Needed: the eye at the fixed end of a hydraulic cylinder, which swings between 32° and 51° below level on a crane-hung grab.

All sizes count from the bearing's centre. The bearing is a spherical one with an outer ring of 105 × 40, which must be held both ways and greased from the cylinder's upper side, square to its axis. The eye moves between two lugs 70 apart, and a beam's side lies 110 away. The cylinder's steel end cap has a flat face, 120 across, at 80 from the centre. A spigot 19.9 in diameter and 5 long stands in its middle. Cap and eye can be welded.

The cylinder pushes with 196 kN and pulls with 100. Outdoor use, 50 a year.

The eye is a ring turned from S355 hollow bar, which welds well to the cap. It is 166 outside and 56 wide, so it has 7 free to each lug and 27 to the beam.

Pull loads its two sides. The weaker one, with the grease hole, keeps about 1,480 mm², so half of 100 kN gives 34 MPa.

A flat is cut at 80 from the centre for the cap. A hole in it, 20 across and 6 deep, takes the spigot and centres the joint for welding.

The bearing sits in a bore of 104.96, a light press fit that is honed after welding, as the heat pulls the ring out of round. Two grooves, 108.3 × 2.7 and 40 apart, take flat-wire retaining rings. An M10 × 1 nipple hole stands at 90° to the flat, on a small spot face, and leads through to the bearing.

The model, in CadQuery:

```python
"""Base eye."""

import cadquery as cq

LEAD_IN = 1  # chamfer of bores that take a pin or a bearing
GREASE_D = 5
BEARING_D = 105
BEARING_W = 40
BEARING_SEAT = BEARING_D - 0.04  # N7
CLIP_GROOVE_D = 108.3
CLIP_GROOVE_W = 2.7
GREASE_NIPPLE_D = 10  # thread, major diameter
NIPPLE_TAP = 8
EYE_D, EYE_W, EYE_EDGE = 166, 56, 3
BASE_FLAT = 80
EYE_PILOT_D, EYE_PILOT_DEEP = 20, 6  # hole in that flat
EYE_SPOT_D, EYE_SPOT = 16, 1
BASE_NIPPLE = 90


def nipple_seat(degrees):
    seat = cq.Workplane("YZ", origin=(EYE_D / 2 - EYE_SPOT, 0, 0))
    spot = seat.circle(EYE_SPOT_D / 2).extrude(2 * EYE_SPOT)
    tap = seat.circle(GREASE_NIPPLE_D / 2).extrude(-NIPPLE_TAP)
    grease = seat.circle(GREASE_D / 2).extrude(-EYE_D / 2)
    return spot.union(tap).union(grease).rotate((0, 0, 0), (0, 0, 1), degrees)


ring = (
    cq.Workplane("XY")
    .cylinder(EYE_W, EYE_D / 2)
    .edges("%CIRCLE")
    .chamfer(EYE_EDGE)
    .faces(">Z")
    .workplane(origin=(0, 0, 0))
    .hole(BEARING_SEAT)
    .edges("%CIRCLE")
    .edges(cq.selectors.RadiusNthSelector(0))
    .chamfer(LEAD_IN)
)

clip_groove = cq.Workplane("XY").cylinder(CLIP_GROOVE_W, CLIP_GROOVE_D / 2)
for side in (1, -1):
    ring = ring.cut(clip_groove.translate((0, 0, side * (BEARING_W + CLIP_GROOVE_W) / 2)))

flat = cq.Workplane("YZ", origin=(BASE_FLAT, 0, 0))
ring = ring.cut(flat.rect(2 * EYE_D, 2 * EYE_W).extrude(EYE_D))
ring = ring.cut(flat.circle(EYE_PILOT_D / 2).extrude(-EYE_PILOT_DEEP))
ring = ring.cut(nipple_seat(BASE_NIPPLE))

result = ring
```
